Needed: the piece that carries a snow thrower's large belt pulley on the impeller shaft and drives the shaft from it. 50,000 a year.

Measured along the shaft from the rear face of its ball bearing:
- The shaft is 17 mm across. A flat, 7 mm from the axis, runs from 5.5 mm to the shaft's end at 34.5 mm; before that the shaft is round.
- The hub pushes on the bearing's inner ring only, which is 24.4 mm across, and passes a 30 mm opening in the bearing's holder.
- The pulley is two 1.5 mm steel sheets, lying from 32 to 35 mm. They have a 17.3 mm bore and three 7.2 mm holes on a 16 mm radius.
- A 38 mm washer and a screw in the shaft's end clamp the pulley from behind.
- Torque is 37 Nm, under a belt cover, with some damp.

A flatted bore, a flange and three pegs, all facing along one axis, are what powder pressing does well. The hub is sintered steel and needs no machining.

The pegs are 7 mm across and the sheets drive them directly. At 16 mm radius each carries 37 Nm / 16 mm / 3 = 770 N, or 20 MPa in shear. They stand 2.7 mm high against 3 mm of sheet, so the washer clamps the pulley and not the pegs. The flange behind them is 46 mm across and 6 mm thick, and backs the sheet all round the holes.

The neck is 24.4 mm across and 32 mm long, from the pulley to the bearing's inner ring. The flat in the bore runs for 26 mm. Bearing on one edge, it sees about 180 MPa at its peak, so I use all the length the shaft offers. The last 6 mm of bore are round, because there the shaft has no flat.

CAD program (FreeCAD, mm):

```python
"""Pulley hub. The pulley drives it by three pegs, and it drives the shaft by the shaft's flat.

z = 0 is the face on which the pulley lies, 32 mm from the bearing's rear face; z points to the shaft's end.
"""

import math

import FreeCAD as App
import Part
from FreeCAD import Vector

SEAT = 17
SEAT_FLAT = 7
BACK_Y = 291
BACK_T = 2.5
REAR = BACK_Y + BACK_T
BEARING_W = 12
RETAINER_BOSS = 15
FAN_SEAT_Y = REAR - RETAINER_BOSS
AUGER_BELT_Y = 324
DISH_T, PEG_R, PEG_D = 1.5, 16, 7
FAN_FLAT_Y = 296


def flatted(bore, flat, z):
    """A round bore with one driving flat, on +x, from z up to the pulley's face."""
    return bore.cut(Part.makeBox(SEAT, SEAT, -z, Vector(flat, -SEAT / 2, z)))


down = Vector(0, 0, -1)
flange = Part.makeCylinder(23, 6, Vector(0, 0, 0), down)
boss = Part.makeCylinder(12.2, AUGER_BELT_Y - DISH_T - FAN_SEAT_Y - BEARING_W, Vector(0, 0, 0), down)
pegs = []
for i in range(3):
    a = math.radians(120 * i)
    pegs.append(
        Part.makeCylinder(PEG_D / 2, 2 * DISH_T - 0.3, Vector(PEG_R * math.cos(a), PEG_R * math.sin(a), 0))
    )

flat_end = FAN_FLAT_Y + 0.5 - AUGER_BELT_Y + DISH_T
round_bore = Part.makeCylinder(SEAT / 2 + 0.03, 20 - flat_end, Vector(0, 0, flat_end - 20))
bore = flatted(round_bore, SEAT_FLAT + 0.05, flat_end)

result = flange.multiFuse([boss] + pegs).removeSplitter().cut(bore)
Part.show(result)
```
